This part joins a robot's shoulder pitch joint to the next joint, whose axis is square to it. The whole 754 mm arm hangs on it, so sag matters most. Datum: where the axes cross, x toward the pitch joint, z along the next axis toward its output.

- Pitch side: flat flange at x = 63, with six M5 threads and two 3 mm dowels on a 62 mm circle. The first thread is toward +z; the dowels stand at y = -8, z = 29.9 and diametrically opposite. An M12 cable gland sits in the middle.
- Next joint: seats at z = 10, with six M4 on a 79 mm circle from 30°, and a 3 mm dowel at 41°. Its 70.9 mm motor collar passes back through.
- A 6 mm harness turns from the gland and runs back beside the motor.
- A cover of 44 mm inner radius surrounds the part. Its M3 screws arrive at x = 50, y = ±41.5, z = 0.
- Load: 61 Nm of steady bending, 200 Nm peak.
- Ten a year.

The steady moment bends the part out of the plane of the ring that holds the next joint, so depth along z is what counts. A stronger alloy adds no stiffness. I mill it in one piece from 7075-T6, which suits the highly loaded screw seats.

A 7 mm round foot takes the M5 screws. Square to it, the ring is 8 mm thick on the far side, where little moment is left. Toward the foot the web is 18 mm deep, and two cheeks beyond y = ±35.5 go down to 28 mm, using the room between the foot's screws and the cover. Their lower outer corners are cut back to y = ±40: at ±41.5 and 18 mm below the axis they would lie at 45.2 mm radius, inside the cover's wall.

A 13 × 32 mm window lets the harness turn from the gland to the motor's side. The bore is 71 mm with a lead-in, and two M3 threads in the flanks hold the cover.

The model, in build123d:

```python
"""Shoulder adapter."""

from collections import namedtuple
from math import cos, dist, radians, sin
from types import SimpleNamespace
from build123d import *

def polar(radius, angle, z=0.0):
    return radius * cos(radians(angle)), radius * sin(radians(angle)), z


class Pattern(namedtuple("Pattern", "circle count start")):
    """Holes evenly spaced on a pitch circle."""

    @property
    def angles(self):
        return [self.start + k * 360 / self.count for k in range(self.count)]

    def at(self, z=0.0):
        return [polar(self.circle / 2, angle, z) for angle in self.angles]


Steps = namedtuple("Steps", "front outside inside")
Grooves = namedtuple("Grooves", "root front width count pitch", defaults=(1, 0))
Thread = namedtuple("Thread", "pitch clear bore head key")
METRIC = {2: Thread(0.4, 2.4, 4.4, 3.8, 1.5), 2.5: Thread(0.45, 2.9, 5, 4.5, 2), 3: Thread(0.5, 3.4, 6, 5.5, 2.5), 4: Thread(0.7, 4.5, 7.5, 7, 3),
          5: Thread(0.8, 5.5, 9.5, 8.5, 4), 6: Thread(1, 6.6, 11, 10, 5), 8: Thread(1.25, 9, 15, 13, 6), 12: Thread(1.75, 13, 20, 18, 8)}
RUN_OUT = 3                 # pitches that a blind hole is drilled past its thread
LEAD_IN = 0.5
SMALL_LEAD_IN = 0.3
SLIP = 0.03
CLAMP_GAP = 0.2
SHORT_LINK = 137
RATIO, EFFICIENCY = 100, 0.7
CROSSED_WIDTH, SEAL_LIP = 8, 1
CASE_SPIGOT = 7
O_RING_DEPTH = 1.2
O_RING_WIDTH = 2
DISC_RIM = 3
DISC_SPIGOT = 1
WINDING_GAP, MOTOR_WALL = 1, 2
PIN_SINK, PIN_SPARE = 0.2, 1          # a cup's pin lies so far under the screws' heads, and so far from the end of its hole
FLAT_DEPTH = 0.4
CAM_HUB = 5
TUBE_LIP = 1
BOARD_STANDOFF = 12
PLATE_THICK = 6
PLATE_PAD = 4
PCB = 1.6
ENCODER_GAP = 2
HOLDER_H = 12
SMALL_FRAME = dict(
    family="Small", outer=87, ring_length=19, hub_d=71, hub_face=9, hub_recess=(46, -6),
    hub_holes=Pattern(62, 6, 30), hub_thread=(4, 7.6), hub_run_out=1.6, spline_back=-40.5, split=-40.5, case_flange=87, collar=71,
    case_holes=Pattern(79, 2, 101), case_screw=(2.5, 8), case_sink=2.6,
    mount=-45, mount_holes=Pattern(79, 6, 30), mount_thread=8.6, mount_dowel=Pattern(79, 1, 41), body=70, mouth=60, full_stack=13, end_turns=6, fin_gaps=(-48, 7, 3, 8.5),
    bearing=(17, 26, 5), bearing_name="6803", shaft_seal=(23, 3), shaft_bore=13, shoulder=19, rotor_bore=25, nose=11.5,
    rear_spigot=2, rear_plate=5, rear_recess=(21.5, 12.5), rear_holes=Pattern(65, 3, 60), rear_screw=(2.5, 10), lead_radius=26.5,
    brake_holes=Pattern(41, 3, 0), head_standoff=25, tube_bore=8, tail_bearing=(10, 19, 5), tail_bearing_name="6800")


def module(**sizes):
    """The sizes of one joint module, with its stations along the axis."""
    s = SimpleNamespace(**sizes)
    s.tube = s.tail_bearing[0]
    s.hub_seal_back = s.seal_front - s.hub_seal[2]
    s.crossed_front = s.hub_seal_back - SEAL_LIP
    s.crossed_back = s.crossed_front - CROSSED_WIDTH
    s.ring_back = CLAMP_GAP - s.ring_length
    s.spigot_bore = s.crossed[1] - CASE_SPIGOT
    s.disc_front = s.crossed_back + DISC_SPIGOT
    s.hub_back = s.disc_front + CLAMP_GAP
    s.disc_back = s.crossed_back - DISC_RIM
    s.cup_front = s.spline_back + s.gear_length
    s.pin_end = s.cup_front - s.boss[1] + PIN_SINK
    s.pin_hole = s.pin_end + s.cup_pin[1] + PIN_SPARE - s.cup_front
    s.spline_front = s.spline_back + s.spline[1]
    s.spline_thread = s.spline_screw[1] - s.spline[1] + 0.5
    s.ledge = s.spline_front + s.spline_thread
    s.gland = s.spline[0] + 2 * O_RING_WIDTH
    s.cam_screw_z = s.nose - CAM_HUB / 2
    s.across_flats = s.bearing[0] - 1 - 2 * FLAT_DEPTH
    s.wall_front = s.spline_back - s.spline_screw[0] - 0.5
    s.shaft_seal_back = s.wall_front - s.shaft_seal[1]
    s.wall_back = s.shaft_seal_back - SEAL_LIP - s.bearing[2]
    s.lip_bore = s.shaft_seal[0] - 1.5
    s.stack_front = s.wall_back - WINDING_GAP - s.end_turns
    s.winding_back = s.stack_front - s.stack - s.end_turns
    s.housing_back = s.stack_front - s.full_stack - s.end_turns - WINDING_GAP - s.rear_spigot
    s.rear_bearing_back = s.housing_back + s.rear_spigot - s.bearing[2]
    s.flange_back = s.housing_back - s.rear_plate
    s.brake_back = s.flange_back - s.brake[1]
    s.plate_front = s.flange_back - s.head_standoff
    s.plate_back = s.plate_front - PLATE_THICK
    s.shaft_end = s.plate_front + PCB + ENCODER_GAP
    s.code_ring = s.plate_back - PCB - ENCODER_GAP
    s.board_front = s.plate_front - PLATE_PAD - BOARD_STANDOFF
    s.board_back = s.board_front - PCB
    s.tail = s.board_back - HOLDER_H
    s.tube_front = s.hub_recess[1] - TUBE_LIP
    s.tube_length = s.tube_front - s.tail
    s.o_ring = Grooves(s.crossed[1] - 2 * O_RING_DEPTH, s.crossed_back - 1.5, O_RING_WIDTH)
    s.fins = Grooves(s.stator + 2 * MOTOR_WALL, *s.fin_gaps)
    s.fins_back = s.fins.front - (s.fins.count - 1) * s.fins.pitch - s.fins.width
    s.rated = min(s.gear_torque, round(s.motor_torque * RATIO * EFFICIENCY))
    return s


SMALL = module(
    **SMALL_FRAME, output="Small", size=14, ring_holes=Pattern(79, 6, 30), ring_screw=(3, 20), ring_sink=5, seal_front=0, hub_seal=(55, 63, 5), crossed=(50, 66),
    rim_holes=Pattern(43, 8, 0), rim_screw=(2.5, 10), disc_bore=32, hub_flange=6.5, hub_relief=Grooves(50, 6, 10),
    ring_d=72, waist=58, case_bore=53, wall_recess=(19.5, 8),
    spline=(50, 6), spline_holes=Pattern(44, 6, 0), spline_screw=(3, 12), gear_length=23.5,
    cup=35.6, boss=(23, 2.4), cup_bore=11, cup_holes=Pattern(17, 6, 0), cup_screw=(4, 12, "slim"), cup_pins=Pattern(18.5, 2, 30), cup_pin=(3, 8),
    stator=50, stack=8, rotor=31, brake=(48, 12), brake_screw=(3, 18), brake_torque=0.35, motor_torque=0.27, gear_torque=10, peak=36, speed=180)
FLANGE_H = 10
FLANGE_BOLTS, FLANGE_DOWELS, DOWEL_D = Pattern(62, 6, 0), Pattern(62, 2, -15), 3
FLANGE_FACE = 74
RING_FACE = FLANGE_FACE - FLANGE_H - SMALL.hub_face
ADAPTER_SCREW_X = 50
ADAPTER_FACE, ADAPTER_D, ADAPTER_FOOT, ADAPTER_FOOT_D = SHORT_LINK - FLANGE_FACE, 86, 7, 74
ADAPTER_TOP, ADAPTER_RING, ADAPTER_WEB, ADAPTER_HALF = RING_FACE + SMALL.mount, 8, 16, 41.5
ADAPTER_TAPER, ADAPTER_HORN, ADAPTER_ROOM, ADAPTER_WINDOW = 30, 22, 88, (13, 32)
GLAND_THREAD = 12
SHOULDER_WEB, SHOULDER_HORN = 18, -6                                # from the foot to that x the part is this deep, but for the cables' way
CHEEK_DEPTH, CHEEK_Y, CHEEK_ROOT = 28, (35.5, 40), 4.2              # and deeper still in two cheeks, between the foot's screws and the cover
CHEEK_TRIM, TRIM_X, TRIM_CUTTER = 5, 13, 12
DOWN = (Align.CENTER, Align.CENTER, Align.MAX)
FLIP = Rot(0, 180, 0)


def outlines(steps, lead_in=LEAD_IN, least=SMALL_LEAD_IN):
    """Outside and inside of a turned piece as (radius, z) from front to back, each open edge chamfered."""
    sides = []
    for rows in (steps.outside, steps.inside):
        starts = [steps.front] + [z for _, z in rows]
        sides.append([p for (d, end), start in zip(rows, starts) for p in ((d / 2, start), (d / 2, end))])
    loop, broken = sides[0] + sides[1][::-1], ([], [])
    corners = [(loop[k - 1], b, loop[(k + 1) % len(loop)]) for k, b in enumerate(loop)]
    convex = {b for a, b, c in corners if (b[0] - a[0]) * (c[1] - b[1]) < (b[1] - a[1]) * (c[0] - b[0])}
    for k, (a, b, c) in enumerate(corners):
        size = min(lead_in, max(least, round(0.3 * min(dist(a, b), dist(b, c)), 1)))
        fits = size and b in convex and all(dist(b, p) > size * (1 + (p in convex)) + 0.09 for p in (a, c))
        ends = [tuple(v + (w - v) * size / dist(b, p) for v, w in zip(b, p)) for p in (a, c)]
        broken[k >= len(sides[0])].extend(ends if fits else [b])
    return broken[0], broken[1][::-1]


def half_section(points):
    with BuildSketch(Plane.XZ) as section:
        with BuildLine():
            Polyline(*points, close=True)
        make_face()
    return section.sketch


def turn(steps, lead_in=LEAD_IN):
    outside, inside = outlines(steps, lead_in)
    revolve(half_section(outside + inside[::-1]), Axis.Z)


def from_back(points):
    return [Pos(*p) * FLIP for p in points]


def drill(places, d, depth):
    with Locations(*places):
        Cylinder(d / 2, depth, align=DOWN, mode=Mode.SUBTRACT)


def tap_blind(places, size, depth, run_out=RUN_OUT):
    drill(places, size, depth)
    drill(places, size - METRIC[size].pitch, depth + run_out * METRIC[size].pitch)


def ring(bore, outer, height, lead_in=0.3):
    """A plain ring that stands on z = 0."""
    with BuildPart() as part:
        turn(Steps(height, [(outer, 0)], [(bore, 0)]), lead_in)
    return part.part


def bore_lead_in(place, d):
    """Chamfers the mouth of a milled bore."""
    with Locations(place):
        Cone(d / 2, d / 2 + LEAD_IN, LEAD_IN, align=DOWN, mode=Mode.SUBTRACT)


ADAPTER_HEEL = ADAPTER_FACE - ADAPTER_FOOT
ADAPTER_SIDES = [Pos(ADAPTER_SCREW_X, side * ADAPTER_HALF, 0) * Rot(-90 * side, 0, 0) for side in (1, -1)]
ADAPTER_MATE = Pos(ADAPTER_FACE, 0, 0) * Rot(0, -90, 0)          # the face of the flange that it stands on
ADAPTER_THREAD, ADAPTER_OVERCUT = 5.5, 0.5          # the cutter goes round the foot a little past its back


def adapter_sketches(shoulder):
    """The foot, the ring's outline, the window for the cables, and the room behind the ring for screw heads and cables."""
    side = [polar(ADAPTER_D / 2, 87)[:2], (ADAPTER_TAPER, ADAPTER_HALF), (ADAPTER_HEEL, ADAPTER_HALF)]
    window_x, width = ADAPTER_HEEL - ADAPTER_WINDOW[0] / 2, ADAPTER_WINDOW[1]
    with BuildSketch(Plane(ADAPTER_MATE)) as foot:
        Circle(ADAPTER_FOOT_D / 2)
    with BuildSketch(Plane.XY.offset(ADAPTER_TOP)) as outline:
        Circle(ADAPTER_D / 2)
        Polygon(*[(x, -y) for x, y in side], *side[::-1], align=None)
    with BuildSketch(Plane.XY.offset(ADAPTER_TOP)) as window:
        with Locations((window_x, 0)):
            SlotOverall(width, ADAPTER_WINDOW[0], rotation=90)
    with BuildSketch(Plane.XY.offset(ADAPTER_TOP - ADAPTER_RING)) as room:
        Circle(SMALL.body / 2 if shoulder else ADAPTER_ROOM / 2)
        Rectangle(window_x, width, align=(Align.MIN, Align.CENTER))
        with Locations((window_x, 0)):
            SlotOverall(width, ADAPTER_WINDOW[0], rotation=90)
        with Locations((SHOULDER_HORN if shoulder else ADAPTER_HORN, 0)):
            Rectangle(ADAPTER_D, 1.5 * ADAPTER_D, align=(Align.MAX, Align.CENTER))
    return foot.sketch, outline.sketch, window.sketch, room.sketch


def cheek_sketches():
    """What the cutter takes from between the cheeks, and from their outer corners."""
    with BuildSketch(Plane.XY.offset(ADAPTER_TOP - SHOULDER_WEB)) as between:
        RectangleRounded(2 * ADAPTER_HEEL, 2 * CHEEK_Y[0], CHEEK_ROOT)
    with BuildSketch(Plane.XY.offset(ADAPTER_TOP - CHEEK_DEPTH + CHEEK_TRIM)) as corners:
        with Locations(*[((TRIM_X + ADAPTER_HEEL) / 2, side * (CHEEK_Y[1] + TRIM_CUTTER / 2)) for side in (1, -1)]):
            SlotCenterToCenter(ADAPTER_HEEL - TRIM_X, TRIM_CUTTER)
    return between.sketch, corners.sketch


shoulder = True

foot, outline, window, room = adapter_sketches(shoulder)
web = CHEEK_DEPTH if shoulder else ADAPTER_WEB
with BuildPart() as part:
    extrude(outline, amount=-web)
    extrude(room, amount=-web, mode=Mode.SUBTRACT)
    extrude(window, amount=-web, mode=Mode.SUBTRACT)
    if shoulder:
        for scrap in cheek_sketches():
            extrude(scrap, amount=-web, mode=Mode.SUBTRACT)
    drill([(0, 0, ADAPTER_TOP)], SMALL.collar, web)
    bore_lead_in((0, 0, ADAPTER_TOP), SMALL.collar)
    with Locations(ADAPTER_MATE * Pos(0, 0, ADAPTER_FOOT)):
        add(ring(ADAPTER_FOOT_D, 1.5 * ADAPTER_D, ADAPTER_OVERCUT, 0), mode=Mode.SUBTRACT)
    extrude(foot, amount=ADAPTER_FOOT)
    on_foot = lambda points: [ADAPTER_MATE * place for place in from_back(points)]
    drill(on_foot(FLANGE_BOLTS.at()), METRIC[5].clear, ADAPTER_FOOT)
    drill(on_foot(FLANGE_DOWELS.at()), DOWEL_D + SLIP, ADAPTER_FOOT)
    drill(on_foot([(0, 0, 0)]), GLAND_THREAD, ADAPTER_FOOT)
    drill(SMALL.mount_holes.at(ADAPTER_TOP), METRIC[4].clear, web)
    drill(SMALL.mount_dowel.at(ADAPTER_TOP), DOWEL_D + SLIP, web)
    tap_blind(ADAPTER_SIDES, 3, ADAPTER_THREAD)

result = part.part
```
